Wire cutter for a pair of pliers, one in each jaw. The two are identical, turned over about the jaws' centreline, and shear past each other. Distances are forward of the jaw rivet and below the centreline.

- Its flat face lies on a ground seat, 0.05 mm back from the plane where the jaws lap.
- The pocket runs from 7.5 to 19.3 mm forward, with a supporting wall 9.3 mm below the centreline. A ledge 3.1 mm below it runs on from 19.3 to 21 mm forward. The pocket's corner between its front and the supporting wall has a 3.5 mm radius.
- The other jaw's boss turns beside the insert, at the same level, and reaches 9.15 mm forward when the jaws are wide open (35°).
- An M2.5 screw stands 14.2 mm forward and 5.5 mm below. Insert and screw head (1.4 mm high) must stay within 3.7 mm of the lap plane.
- Cuts 2 mm soft steel wire, which takes about 940 N, and thin hard wire. A 250 N squeeze acts 80 mm behind the rivet.
- Sweat and rain; 400,000 a year.

The edge must stay close to the rivet to reach 940 N. Its straight part runs from 11.6 to 17.9 mm forward, where the squeeze gives 1,720 to 1,120 N. Both edges reach 1.1 mm past the centreline, so they overlap when shut.

Hard wire goes in a notch at 10.5 mm, where 1,900 N is available. The bevel makes a 40° edge with the flat face, and the notch cuts back into it, so its root is blunt, about 0.7 mm thick.

The foot bears on the pocket wall over 5.3 x 2 mm, about 180 MPa at 1,900 N. That straight foot ends 15.2 mm forward, so a cut nearer the front would tip the insert. A nose therefore rests on the ledge. The 3.1 mm screw hole is loose, which keeps cutting force off the screw.

It is blanked from 2 mm stainless 420, hardened to 55 HRC, and the bevel is ground afterwards.

CAD program (CadQuery, mm):

```python
"""Insert."""

from math import radians, tan
import cadquery as cq

LEDGE = -3.1  # the insert's nose lies on it, so that a cut at the front can't tip the insert
POCKET_WALL, CUTTING_EDGE = -9.3, 1.1  # the wall takes the cutting force, and the screw only keeps the insert in
INSERT_T = 2
INSERT_SCREW = (-14.2, -5.5)
INSERT_HOLE = 3.1
WIRE_NOTCH = [(-9.4, 0.9), (-10.5, 0.1, 0.5), (-11.6, CUTTING_EDGE)]  # for hard wire: its blunt root passes the other insert's
INSERT = [(-9.4, POCKET_WALL, 0.5), *WIRE_NOTCH, (-17.9, CUTTING_EDGE), (-21.2, -1.8, 0.3), (-21.2, LEDGE, 0.3),
          (-19, LEDGE, 0.3), (-19, POCKET_WALL, 3.8)]
INSERT_BEVEL = 40


def profile(corners, thickness):
    """A plate below z = 0, with the corners that have a radius rounded."""
    plate = cq.Workplane("XY").polyline([c[:2] for c in corners]).close().extrude(-thickness)
    for x, y, *radius in corners:
        if radius:
            corner = cq.selectors.NearestToPointSelector((x, y, -thickness / 2))
            plate = plate.edges("|Z").edges(corner).fillet(radius[0])
    return plate


def wedge(angle):
    """What the wheel takes off along the cutting edge."""
    slope, depth = tan(radians(angle)), INSERT_T + 0.1
    return (
        cq.Workplane("YZ", origin=(-23, CUTTING_EDGE, 0))
        .polyline([(0.05, 0.05 * slope), (-depth / slope, -depth), (0.05, -depth)])
        .close()
        .extrude(15)
    )


insert = (
    profile(INSERT, INSERT_T)
    .cut(wedge(INSERT_BEVEL))
    .faces(">Z")
    .workplane(origin=(*INSERT_SCREW, 0))
    .hole(INSERT_HOLE)
)

result = insert
```
